- Closes the outer end of a drone's arm tube and carries the position lamp there.
- Datum: the tube's end face, z outward. The tube is 50 mm outside and 46 inside; a clamp of 57 mm diameter round it ends at the same plane.
- Lamp board: 32 mm round, 1.6 thick, its back at z 7, with two 2.2 mm tapping screws at x ±11.5. A 3 mm lead reaches it along the tube's axis.
- Lens: a flanged dome 56.6 mm in diameter that sits at z 9. Four 2.2 mm tapping screws hold it on a 49 mm circle. An O-ring, 37 × 1.5 mm, seals under it.
- Rain, spray and hosing; knocks when the arm is folded.
- 4,000 a year.

One small cup can plug the tube, hold the board and seat the lens. Moulded in glass-filled nylon, it needs no machining.

A spigot of 45.9 mm goes 10 mm into the tube and is bonded there. That leaves 0.05 mm a side at the flange, so the lamp sits straight and the joint closes the tube. The draft opens the gap to 0.2 mm a side at the tip, and the adhesive fills it. The flange is 57 mm, flush with the clamp behind it, so nothing stands out to catch when the arm swings in.

The floor is 2 mm thick, with a 3.2 mm hole for the lead. Once the lead is through, the hole is filled with silicone round it; otherwise water in the tube would reach the board from behind the seal. Two posts lift the board to z 7. An inner ring wall carries the O-ring's groove, 1.15 mm deep, so the lens squeezes the 1.5 mm ring by about a quarter.

The lens screws stand outside that ring, in four posts of their own. Water that creeps down a screw therefore stays on the wet side of the seal.

The part in build123d (millimetres):

```python
"""Lamp holder."""

from math import cos, radians, sin
from build123d import *

TUBE_D = 50
TUBE_WALL = 2
LAMP_D = 57
LAMP_H = 9
LAMP_SCREW_R = 24.5
LAMP_SCREWS = [(LAMP_SCREW_R * cos(radians(a)), LAMP_SCREW_R * sin(radians(a))) for a in (45, 135, 225, 315)]
LAMP_BOARD_Z = 7
LAMP_BOARD_HOLES = [(-11.5, 0), (11.5, 0)]
LAMP_SEAL = (37, 1.5)


def outline(corners, r=0):
    """A face through corners (x, y) or (x, y, radius)."""
    corners = [(*c, r)[:3] for c in corners]
    if sum(a[0] * b[1] - a[1] * b[0] for a, b in zip(corners, corners[1:] + corners[:1])) < 0:
        corners.reverse()
    with BuildSketch(mode=Mode.PRIVATE) as face:
        Polygon(*(c[:2] for c in corners), align=None)
        for x, y, radius in corners:
            if radius:
                fillet(face.vertices().sort_by_distance((x, y, 0))[0], radius)
    return face.sketch


def discs(d, centres=((0, 0),)):
    with BuildSketch(mode=Mode.PRIVATE) as face:
        with Locations(*centres):
            Circle(d / 2)
    return face.sketch


def pad(sketch, z0, z1, draft=0, mode=Mode.ADD, on=Plane.XY):
    """Extrudes from z0 to z1, narrowing by the draft on the way."""
    start = Plane(on.offset(z0).origin, z_dir=on.z_dir * (z1 - z0))
    solids = [Solid.extrude(face, on.z_dir * (z1 - z0)) for face in (on.offset(z0) * sketch).faces()]
    if draft:
        solids = [solid.draft([f for f in solid.faces() if abs(f.normal_at().dot(on.z_dir)) < 0.5], start, draft) for solid in solids]
    return Compound(solids) if mode == Mode.PRIVATE else add(solids, mode=mode)


def pocket(sketch, z0, z1, draft=0, on=Plane.XY):
    return pad(sketch, z0, z1, draft, Mode.SUBTRACT, on)


def turned(profile, mode=Mode.ADD, on=Plane.XY):
    """Revolves corners (radius, z) about the z axis."""
    return revolve((on * (Plane.XZ * outline(profile))).faces(), Axis(on.origin, on.z_dir), mode=mode)


LAMP_GROOVE = 1.15

r, plug, seal, floor = LAMP_D / 2, TUBE_D / 2 - TUBE_WALL - 0.05, sum(LAMP_SEAL) / 2, 2
with BuildPart() as holder:
    turned([(1.6, 0), (plug - 2.2, 0), (plug - 1.9, -10), (plug - 0.15, -10), (plug, 0), (r, 0), (r - 0.2, LAMP_H), (r - 2, LAMP_H), (r - 2.2, floor), (seal + 2.4, floor), (seal + 2.2, LAMP_H),
            (seal + 1, LAMP_H), (seal + 1, LAMP_H - LAMP_GROOVE), (seal - 1, LAMP_H - LAMP_GROOVE), (seal - 1, LAMP_H), (seal - 2.2, LAMP_H), (seal - 2.4, floor), (1.6, floor)])
    pad(discs(6.5, LAMP_SCREWS), floor, LAMP_H, 1)
    pad(discs(5.5, LAMP_BOARD_HOLES), floor, LAMP_BOARD_Z, 1)
    pocket(discs(1.9, LAMP_SCREWS), LAMP_H, 1.2, 0.5)
    pocket(discs(1.9, LAMP_BOARD_HOLES), LAMP_BOARD_Z, 1.3, 0.5)

result = holder.part
```
